The outer face of each omni wheel on our delivery robot shows its ribs, a bearing and a big screw head. We want it covered, to keep mud out of the hub and to look finished.

Take the wheel's axis and the plane of its rib ends as datum. The twelve ribs, 30° apart with one through each boss, are 2.6 mm thick at their ends and flat out to a radius of 68 mm. The spaces between them are 8.5 mm deep and open to the outside; six 7 mm bolt heads stand in them on a radius of 58 mm, 4.5 mm below the plane. Three bosses end in the same plane, 120° apart on a radius of 44.5 mm, each with a 2.4 mm hole 10 mm deep for a 2.9 mm tapping screw with a 5.5 mm head. In the middle a 13 mm screw head stands 7.5 mm proud of the plane; it belongs to the axle and stands still while the wheel turns. The robot's width limit lies 57 mm outside the plane.

The cover turns with the wheel, outdoors in sun and rain, and will brush against kerbs and gateposts. Service staff take it off to reach the hub. 2,000 a year.

The screw head sets the height: 7.5 mm plus a 2 mm wall asks for about 10 mm, and anything more adds to the robot's width. But a cap of exactly that, with 8 mm inside, is too tight: the cap turns and the screw head doesn't, with 0.5 mm between them, and a push of some 15 N on the middle of the face makes them rub. So I make the cap 12 mm high, with 10 mm inside. That leaves 2.5 mm over the screw head, which take some 70 N to close, and 45 mm are still left to the width limit.

It is a shallow dish 128 mm across, which stays on the flat part of the ribs. The edge rises 3.5 mm, then slopes to a flat face 102 mm across, so that a gatepost slides off it and doesn't catch.

An edge that only rests on the ribs doesn't keep mud out: between them stay twelve openings about 31 mm wide and 8.5 mm high. So the edge has a skirt, 2 mm thick like the wall above it, that reaches 8 mm down between the ribs, with a 4 mm slot for each rib. That leaves gaps of 0.5 mm under the skirt and 0.7 mm on each side of a rib. The skirt passes outside the bolt heads with 0.8 mm to spare.

At the three bosses the face dips to a 2 mm floor that rests on the boss. The screws clamp that floor and not a hollow shell, and their heads lie deep in the recesses, out of reach of kerbs.

ASA keeps its colour in sunlight, so the cap is moulded in colour and scratches show no other layer. All recesses and slots open along the axis, and a plain two-part mould is enough. The skirt leans 4°, so that the mould's halves don't scrape where they meet in its slots.

The part in OpenSCAD (millimetres):

```openscad
// Hub cap.

$fn = 96;

CAP_R = 64;
CAP_FACE_R = 54;
CAP_H = 12;
CAP_LIP = 3.5;
CAP_WALL = 2;
CAP_SCREW_R = 44.5;
CAP_SKIRT = 8;  // how far the edge reaches down between the ribs
CAP_SLOT = 4;  // for a rib, at the slot's top
RIBS = 12;
CLEAR_M3 = 3.4;
eps = 0.01;

function unit(v) = v / norm(v);

// The arc that rounds a corner between its neighbours, on a counterclockwise outline.
function rounded(before, corner, after, r, steps = 16) =
    let (
        come = unit(corner - before),
        go = unit(after - corner),
        turn = acos(come * go),
        centre = corner - come * r * tan(turn / 2) + r * [-come.y, come.x],
        start = atan2(come.y, come.x) - 90
    )
    [for (k = [0:steps]) centre + r * [cos(start + turn * k / steps), sin(start + turn * k / steps)]];

module at_screws() {
    for (k = [0:2])
        rotate([0, 0, 120 * k])
            translate([CAP_SCREW_R, 0, 0])
                children();
}

// The cap's form, t under its surface. The skirt leans 4 degrees, because the mould's halves shut on each other in its slots.
module cap_form(t, foot = -CAP_SKIRT) {
    edge = [CAP_R - t + 0.6, foot];
    lip = [CAP_R - t - 0.2, CAP_LIP - 0.45 * t];
    shoulder = [CAP_FACE_R - 0.37 * t, CAP_H - t];
    top = [0, CAP_H - t];

    difference() {
        rotate_extrude($fn = 360)
            polygon(concat(
                [[0, foot], edge],
                rounded(edge, lip, shoulder, max(1.5 - t, 0.5)),
                rounded(lip, shoulder, top, 8 - t),
                [top]
            ));
        at_screws()
            translate([0, 0, CAP_WALL - t])
                cylinder(r1 = 3 + 0.7 * t, r2 = 3.15 + 0.7 * t, h = CAP_H + 1 - CAP_WALL + t);
    }
}

module slot() {
    half = CAP_SLOT / 2;
    foot = -CAP_SKIRT - 1;
    translate([CAP_R - 5, 0, 0])
        rotate([90, 0, 90])
            linear_extrude(10)
                polygon([[-half - 0.15, foot], [half + 0.15, foot], [half, 0], [-half, 0]]);
}

module hub_cap() {
    difference() {
        cap_form(0);
        cap_form(CAP_WALL, -CAP_SKIRT - eps);
        // the skirt straddles the ribs, and the edge rests on them
        for (k = [0:RIBS - 1])
            rotate([0, 0, 360 / RIBS * k])
                slot();
        at_screws()
            translate([0, 0, -eps])
                cylinder(d = CLEAR_M3, h = CAP_WALL + 2 * eps);
    }
}

hub_cap();
```
